A small robot's laser head moves up and down on a slim column. Design that column. Datum: nozzle tip at mid-travel; x forward, z up.

- **Rail:** size 12, on x -100, M3 screws at z 158 and 208.
- **Carriage:** 30 mm wide, z 158 to 208, nut screws to 215, ±15 mm. Its cover plate runs at x -64 and reaches z 262 at the top of travel.
- **Ball screw:** axis x -78. Bearing Ø17, z 234 to 243; M20 × 1 clamp ring to 250; coupling Ø19 to 276, clamp screws reached from the right at x -71.5, z 257 and 270.
- **Motor:** face z 285, 40 mm square, pilot 30, M3 on Ø46.
- **Foot:** behind x -110 and right of y -22; 6 mm dowel at x -105, z 157, M5 at z 146 and 168.
- **Hose clip:** M8, right side, x -100, z 258.

Peak thrust 1,500 N. 300 a year.

The motor's 40 mm square sets the scale: the column is 44 mm wide. It is milled from one block of 6061-T6, so rail seat and screw axis stay parallel.

Its front has a step. Up to z 264 it lies at x -64.5, which leaves the cover plate 0.5 mm to slide past. Above, it comes forward to x -58, because the motor's front screws stand at about x -62 and need metal round them. The plate stops 2 mm below the step.

The pocket is 36 mm wide and runs from z 143 to 230, so its ends stop the carriage after 15 mm each way. That leaves 4 mm side walls. The rail sits in a 12.2 mm groove between lands 1.5 mm high, with 10 mm of metal behind it for the foot's M5 threads.

Bearing, clamp ring, coupling and motor share one stepped bore from the top. The clamp ring's Ø19 core ends flat at z 243, and its thread is milled to 1 mm above that, so the Ø17 seat holds all 9 mm of the bearing. For a tap, the core would run 2 mm past z 243 and end in a drill's cone; the seat would then stop at z 240.4 and hold only 6.4 mm. Two side holes admit the coupling's key, and are tapped M5 for plugs.

The part in FreeCAD (millimetres):

```python
"""Slim upright."""

import math

import FreeCAD as App
import Part
from FreeCAD import Vector

PITCH = {3: 0.5, 4: 0.7, 5: 0.8, 6: 1, 8: 1.25, 10: 1.5, 12: 1.75, 16: 2, 20: 1.5, 25: 1.5, 32: 1, 36: 1.5}
RING_PRESS = {15: 0.01, 17: 0.01, 19: 0.008, 26: 0.01, 30: 0.012, 37: 0.012, 40: 0.012, 42: 0.012, 52: 0.015, 110: 0.012}  # by outside diameter; ball bearings have C3 clearance, and keep some
LEAD_IN = 0.6
DOWN, LEFT, BACK = Vector(0, 0, -1), Vector(0, 1, 0), Vector(-1, 0, 0)  # the ways that the tools go in


def polar(r, angle, about=(0, 0)):
    return about[0] + r * math.cos(math.radians(angle)), about[1] + r * math.sin(math.radians(angle))


def circle_of(d, count, first=0, about=(0, 0)):
    return [polar(d / 2, first + 360 * k / count, about) for k in range(count)]


def drilled(at, way, d, depth):
    return [Part.makeCylinder(d / 2, depth, at, way)]


def piloted(at, way, d, depth):
    """Seats with a lead-in chamfer."""
    return [
        Part.makeCone(d / 2 + LEAD_IN, d / 2, LEAD_IN, at, way),
        Part.makeCylinder(d / 2, depth - LEAD_IN, at + way * LEAD_IN, way),
    ]


def tapped(at, way, d, depth):
    core, floor = round(d - PITCH[d], 1) / 2, depth + 2 * PITCH[d]
    return [
        Part.makeCylinder(d / 2, depth, at, way),
        Part.makeCylinder(core, floor - depth, at + way * depth, way),
        Part.makeCone(core, 0, 0.6 * core, at + way * floor, way),
    ]


def reamed(at, way, d, depth):
    drill = d / 2 - 0.04
    return [
        Part.makeCylinder(d / 2, depth, at, way),
        Part.makeCylinder(drill, 0.95, at + way * depth, way),
        Part.makeCone(drill, 0, 0.05 + 0.6 * (drill - 0.06), at + way * (depth + 0.95), way),
    ]


SLIM_PILOT, SLIM_CIRCLE = 30, 46  # of the motor

STROKE = 15
SLIM_BACK, SLIM_FLOOR, SLIM_FACE, SLIM_FRONT, SLIM_WIDE, SLIM_BOTTOM, SLIM_STEP, SLIM_TOP = -110, -100, -64.5, -58, 44, 118, 264, 285
SLIM_AT = (-78, 0)
SLIM_MIDDLE = 183
SLIM_CARRIAGE = (158, 208)
SLIM_POCKET = (SLIM_CARRIAGE[0] - STROKE, SLIM_CARRIAGE[1] + 7 + STROKE)
SLIM_LAND = 1.5
SLIM_GROOVE = 12.2
SLIM_RAIL_SCREWS = [(0, SLIM_MIDDLE + z) for z in (-25, 25)]
SLIM_BEARING = 234
SLIM_NUT = 243
SLIM_COUPLING = 250
SLIM_CLIP = (-100, 258)
SLIM_KEYHOLES = [(SLIM_AT[0] + 6.5, SLIM_COUPLING + z) for z in (7, 20)]  # a key reaches the coupling's screws through two plugged holes
FOOT_DOWEL = (SLIM_BACK + 5, 157)
FOOT_SCREWS = [(FOOT_DOWEL[0], FOOT_DOWEL[1] + z) for z in (-11, 11)]  # from the right, through the foot's cheek


def slab(start, end, wide, low, high, r=0):
    """A block from one x to another, centred on y = 0, with its corners rounded by r."""
    block = Part.makeBox(end - start, wide, high - low, Vector(start, -wide / 2, low))
    if r:
        block = block.makeFillet(r, [e for e in block.Edges if e.BoundBox.XLength > (end - start) / 2])
    return block


low, high = SLIM_POCKET
body = slab(SLIM_BACK, SLIM_FRONT, SLIM_WIDE, SLIM_BOTTOM, SLIM_TOP)
body = body.cut(slab(SLIM_FACE, SLIM_FRONT, SLIM_WIDE, SLIM_BOTTOM, SLIM_STEP))
for floor, start, end in ((SLIM_LAND, low, high), (0, low, low + 12), (0, high - 12, high)):
    body = body.cut(slab(SLIM_FLOOR + floor, SLIM_FACE, 36, start, end, 5.2))
body = body.cut(slab(SLIM_FLOOR, SLIM_FACE, SLIM_GROOVE, low, high)).removeSplitter()

# The motor's pilot, the coupling's room and the bearing's seat
cuts = piloted(Vector(*SLIM_AT, SLIM_TOP), DOWN, SLIM_PILOT, 3.5)
cuts += drilled(Vector(*SLIM_AT, SLIM_TOP - 3.5), DOWN, 22, SLIM_TOP - 3.5 - SLIM_COUPLING)
cuts += drilled(Vector(*SLIM_AT, SLIM_COUPLING), DOWN, 19, SLIM_COUPLING - SLIM_NUT)
cuts += drilled(Vector(*SLIM_AT, SLIM_COUPLING), DOWN, 20, SLIM_COUPLING - SLIM_NUT - 0.99)  # the clamp ring's thread is milled: a tap's core hole would run into the bearing's seat
cuts += drilled(Vector(*SLIM_AT, SLIM_NUT), DOWN, 17 - RING_PRESS[17], SLIM_NUT - SLIM_BEARING)
cuts += drilled(Vector(*SLIM_AT, SLIM_BEARING), DOWN, 13, SLIM_BEARING - SLIM_POCKET[1])
for x, y in circle_of(SLIM_CIRCLE, 4, 45, SLIM_AT):
    cuts += tapped(Vector(x, y, SLIM_TOP), DOWN, 3, 8)

# The foot's screws and dowel, and the rail's screws
for x, z in FOOT_SCREWS:
    cuts += tapped(Vector(x, -SLIM_WIDE / 2, z), LEFT, 5, 15.5)
cuts += reamed(Vector(FOOT_DOWEL[0], -SLIM_WIDE / 2, FOOT_DOWEL[1]), LEFT, 6, 10)
for y, z in SLIM_RAIL_SCREWS:
    cuts += drilled(Vector(SLIM_FLOOR, y, z), BACK, 3, SLIM_FLOOR - SLIM_BACK)

# The keyholes, threaded for their plugs, and the clip's screw
for x, z in SLIM_KEYHOLES:
    cuts += drilled(Vector(x, -SLIM_WIDE / 2, z), LEFT, 5, 8)
    cuts += drilled(Vector(x, -SLIM_WIDE / 2 + 8, z), LEFT, 4.2, 10)
cuts += tapped(Vector(SLIM_CLIP[0], -SLIM_WIDE / 2, SLIM_CLIP[1]), LEFT, 8, 10)

for tool in cuts:
    body = body.cut(tool)

result = body.removeSplitter()
Part.show(result)
```
